- Floor plate of a bench-top reagent dispenser; everything inside stands on it. 300 a year.
- Datum: plate centre, x right, y rearward, mm.
- Corner posts: M4 threads at (±75.3, ±93.3), outer radius 23.5 about (±64, ±82).
- More M4 threads above it: air tanks (±68, 27), lift column (−52, 53) and (−52, 71).
- M3 screws and studs, reaching up to 6 mm down: air pumps (±15, −22 and 20), wash pumps (±74, 42 and 84), motor bridge (±14, 29 and 95), circuit board (±57, −95 and −33) and (14, −54).
- Feet, 12 mm across and 3 mm high: (±80, ±75).
- Hose joints above (±74, 55 to 71) and (±8.3, 12.8) may drip; the board stands only 8 mm up.
- The lift screw presses on the bridge with up to 45 N.
- At most 1 kg. Wiped with 70 % ethanol, 4 to 40 °C.

The mass limit picks the metal. With round corners, a plate of 176 × 212 × 9 mm is about 330 cm³: 0.9 kg in aluminium, 2.6 kg in steel. I mill it from 6061 plate and nickel plate it, because it is wiped.

The 24 mm corners follow the posts and stand 0.5 mm outside them. At 176 mm wide, the plate also carries the whole of each foot.

The 9 mm leave 3 mm under the deepest M3 stud, so those 17 holes are simply tapped through. Posts, tanks and column are held from below by M4 × 16 screws, which reach 7 mm into them. Their heads are countersunk: the feet leave 3 mm, and an M4 cap head is 4 mm high.

Three 4.5 mm weep holes let drips out. Two are at (±61.5, 70), just beside the wash pumps, and one is at (0, 12), between the air pumps and midway between the middle hose joints. The outer edges have a 0.6 mm chamfer.

CAD program (CadQuery, mm):

```python
"""Base."""

import cadquery as cq

WIDTH, DEPTH, CORNER_R, PLATE_T, EDGE = 176, 212, 24, 9, 0.6
CORNER_X, CORNER_Y = WIDTH / 2 - CORNER_R, DEPTH / 2 - CORNER_R
POST_PORT = 11.3
WEEP_HOLES = [(-61.5, 70), (0, 12), (61.5, 70)]
POST_SCREWS = [(i * (CORNER_X + POST_PORT), j * (CORNER_Y + POST_PORT)) for i, j in ((1, 1), (-1, 1), (-1, -1), (1, -1))]
TOWER_W = 68
LEAD_Y = 62
BRIDGE_SCREWS = [(x, y) for x in (-14, 14) for y in (-33, 33)]
RAIL_H = 13
LEG_X = -TOWER_W / 2
COLUMN_X = LEG_X - RAIL_H
COLUMN_T = 10
COLUMN_SCREWS = [(COLUMN_X - COLUMN_T / 2, LEAD_Y + y) for y in (-9, 9)]
TANKS = [(-68, 27), (68, 27)]
AIR_PUMPS, WASH_PUMPS, PUMP_SCREW = [(-15, -1), (15, -1)], [(-74, 63), (74, 63)], 21
BOARD_Y = -64
BOARD_HOLES, LOOM_POST = [(x, y) for x in (-57, 57) for y in (-31, 31)], (14, 10)
CLEAR = {2: 2.4, 2.5: 2.9, 3: 3.4, 4: 4.5}


def about(centre, points):
    return [(centre[0] + x, centre[1] + y) for x, y in points]


base = (
    cq.Workplane("XY")
    .rect(WIDTH, DEPTH)
    .extrude(PLATE_T)
    .edges("|Z")
    .fillet(CORNER_R)
    .faces("|Z")
    .edges()
    .chamfer(EDGE)
)

# Seats of the M4 countersunk screws, from below, where the workplane's y axis points to -y
base = (
    base.faces("<Z")
    .workplane(origin=(0, 0, 0))
    .pushPoints([(x, -y) for x, y in POST_SCREWS + TANKS + COLUMN_SCREWS])
    .cskHole(CLEAR[4], 9, 90)
)

pumps = [(x, y + d) for x, y in AIR_PUMPS + WASH_PUMPS for d in (-PUMP_SCREW, PUMP_SCREW)]
base = (
    base.faces(">Z")
    .workplane(origin=(0, 0, 0))
    .pushPoints(pumps + about((0, LEAD_Y), BRIDGE_SCREWS) + about((0, BOARD_Y), BOARD_HOLES + [LOOM_POST]))
    .hole(3)
)
base = base.faces(">Z").workplane(origin=(0, 0, 0)).pushPoints(WEEP_HOLES).hole(4.5)  # under the wash hoses' joints

result = base
```
